A load-carrying vehicle hangs on 16 mm cross pins, and each pin is held at both ends by an upright piece on the frame. That piece is what's needed, 192 a year. The pin's axis lies 40.5 mm above the top of a 12 mm steel floor plate, to which the piece is fixed for good. On one side an opening in the plate comes within 17 mm of the pin's axis, measured along the plate. In the worst stop one piece may have to take the whole 5.5 kN that the pin pushes upward, with 0.5 kN along the direction of travel. Both ends of a pin must line up so that a rocker swings freely on it. The vehicle works indoors on dusty floors.

The pin pushes up and the plate hangs below, so the lug is a short tension strap. Laser-cut 10 mm S355 welds straight to the floor plate.

Round the finished 16 mm hole it has a 16 mm radius, which leaves 16 x 10 of section beside the pin: 5,500 / 160 = 34 MPa. Lower down the body is 25 wide. At its foot, tension, the 3.5 mm offset and the travel force add up to about 22 + 18.5 + 19.5 = 60 MPa.

The body ends 9 mm from the pin's axis on the side of the opening. At the full 16 it would stand 1 mm from the edge, with no room for a weld. A 16 mm wide tab, 10 deep, drops into a slot in the plate and locates the lug for welding. Each pair is reamed in line afterwards, because welding pulls the holes out of line. A hole cut at its finished 16 mm would leave the reamer nothing to take, so the laser cuts it at 15 mm, as the program draws it. A reamer follows the hole that it finds, so each welded pair is first bored in line to 15.8 mm; the reamer takes the last 0.2 mm.

The part in build123d (millimetres):

```python
"""Hinge lug. The pin's axis is z and y points up, so the floor plate's top lies at y = -40.5; its opening is toward +x. The tab stands in a slot of that plate."""

from build123d import *

BASE_Z = 35
BASE_T = 12
BASE_TOP = BASE_Z + BASE_T
PIVOT_Z = 87.5
PIVOT_D = 16
PIVOT_STOCK = 1  # the hole is cut this much under size; each welded pair is bored and reamed in line
LUG_T = 10
LUG_R = 16
LUG_TOE = 9
LUG_TAB = (-6, 16, 10)


def rounds(points, d, z0, z1, mode=Mode.ADD):
    with Locations(*[(x, y, (z0 + z1) / 2) for x, y in points]):
        Cylinder(d / 2, abs(z1 - z0), mode=mode)


def holes(points, d, z0, z1):
    rounds(points, d, z0, z1, Mode.SUBTRACT)


def block(x0, x1, y0, y1, z0, z1, mode=Mode.ADD):
    with Locations(((x0 + x1) / 2, (y0 + y1) / 2, (z0 + z1) / 2)):
        Box(abs(x1 - x0), abs(y1 - y0), abs(z1 - z0), mode=mode)


UP = (Align.CENTER, Align.CENTER, Align.MIN)
AXIS = [(0, 0)]

foot, (tab_x, tab_w, tab_l) = BASE_TOP - PIVOT_Z, LUG_TAB
with BuildPart() as lug:
    Cylinder(LUG_R, LUG_T, align=UP)
    block(-LUG_R, LUG_TOE, foot, 0, 0, LUG_T)
    block(tab_x - tab_w / 2, tab_x + tab_w / 2, foot - tab_l, foot, 0, LUG_T)
    holes(AXIS, PIVOT_D - PIVOT_STOCK, 0, LUG_T)

result = lug.part
```
